A scooter's battery box is lifted out by hand, often by someone with a weak grip. Design the handle on its lid. The box weighs about 3 kg; allow 100 N for a jerk.

Take the datum midway between the two fixing points. These lie 58 mm to each side, where 4.8 × 25 mm screws come up through the lid with their heads seated at datum height. The lid's top is part of a sphere of 900 mm radius, centred 875 mm below and 167 mm behind the datum. The handle must sit on it without a gap.

Leave room for four fingers, gloves included if you can. It gets wet. Quantity: 12,000 a year.

Four fingers need about 90 mm. The opening is some 98 mm wide at the top and wider below, with about 30 mm of height over the lid at its tightest point in mid-span.

The grip is a bar about 53 mm wide and 5 mm thick. The fingers bear on its flat underside, about 49 mm wide, and the edges there are rounded to 2 mm. Even if the flat part alone carried the 100 N over this span, the stress would be 2,500 / 204 mm³ = 12 MPa. PA6-GF30 takes that easily. A shallow channel, open below, with a 3.5 mm top would be strong enough too, at 2,500 / 107 mm³ = 23 MPa. But the fingers would lift on its two lower edges, only 3.6 mm wide and the front one a sharp 54° corner, and these would cut into a weak hand.

The two legs widen toward the lid and end on the same 900 mm sphere, so they sit flush. Each leg holds a boss for its screw, which comes from inside the box and leaves nothing to see or catch outside.

All hollows open downward and the walls lean inward, so a plain two-part injection mould makes it. Under the grip it parts on the widest line of the rounded edges, 2 mm above the flat face, so that no burr forms where the fingers bear.

The model, in CadQuery:

```python
"""Battery handle. x runs across, y toward the rear, z up; the brief's datum lies at (0, 588, 231)."""

import cadquery as cq

SIDES = (1, -1)  # the rider's left, then right
WALL = 5.5  # thickness of the top over the legs
CROWN = (0, 755, -644)
CROWN_R = 900
GRAB_X = 58
GRAB_Y = 588


def stack(by, r):
    """The tapered block from foot to top, with its sides moved inward."""
    foot = cq.Sketch().rect(164 - 2 * by, 110 - 2 * by).vertices().fillet(r)
    top = cq.Sketch().rect(132 - 2 * by, 48 - 2 * by).vertices().fillet(r)
    return (
        cq.Workplane("XY", origin=(0, 567, 214))
        .placeSketch(foot, top.moved(cq.Location((0, 19, 68))))
        .loft(ruled=True)
    )


def along(half, y0, y1, shoulder_r, top_r):
    """A symmetric front outline (x, z), from its half at +x, that runs along y."""
    points = half + [(-x, z) for x, z in reversed(half) if x]
    shoulder_z = half[-2][1]
    return (
        cq.Workplane("XZ", origin=(0, y1, 0))
        .polyline(points)
        .close()
        .extrude(y1 - y0)
        .edges("|Y")
        .filter(lambda e: abs(e.Center().z - shoulder_z) < 0.01)
        .fillet(shoulder_r)
        .edges("|Y")
        .edges(">Z")
        .fillet(top_r)
    )


def pegs(z, length, d, end_d):
    """A cone on each side that ends at another diameter."""
    cone = cq.Solid.makeCone(d / 2, end_d / 2, length)
    return (
        cq.Workplane("XY", origin=(0, 0, z))
        .pushPoints([(s * GRAB_X, GRAB_Y) for s in SIDES])
        .eachpoint(lambda loc: cone.moved(loc), True)
    )


arch = along([(90, 200), (90, 268), (60, 276), (0, 281)], 500, 630, 30, 500)
opening = along([(64, 150), (49, 272), (0, 275)], 480, 650, 8, 400)  # leaves a flat grip 5 mm thick
skin = (
    stack(0, 4)
    .cut(opening)
    .edges()
    .filter(lambda e: abs(e.Center().x) < 1 and e.Center().z < 276)  # the grip's lower edges
    .fillet(2)  # runs on down the legs
    .intersect(arch)
)

crown = cq.Workplane("XY", origin=CROWN).sphere(CROWN_R)
room = (
    stack(4, 0.8)  # the rounding takes 3.9 mm on the slanting front
    .intersect(arch.translate((0, 0, -WALL)))
    .cut(pegs(230, 44, 9.2, 10.2))
    .union(pegs(228, 44, 4.45, 3.6))
    .union(crown)
)

result = skin.cut(room)
```
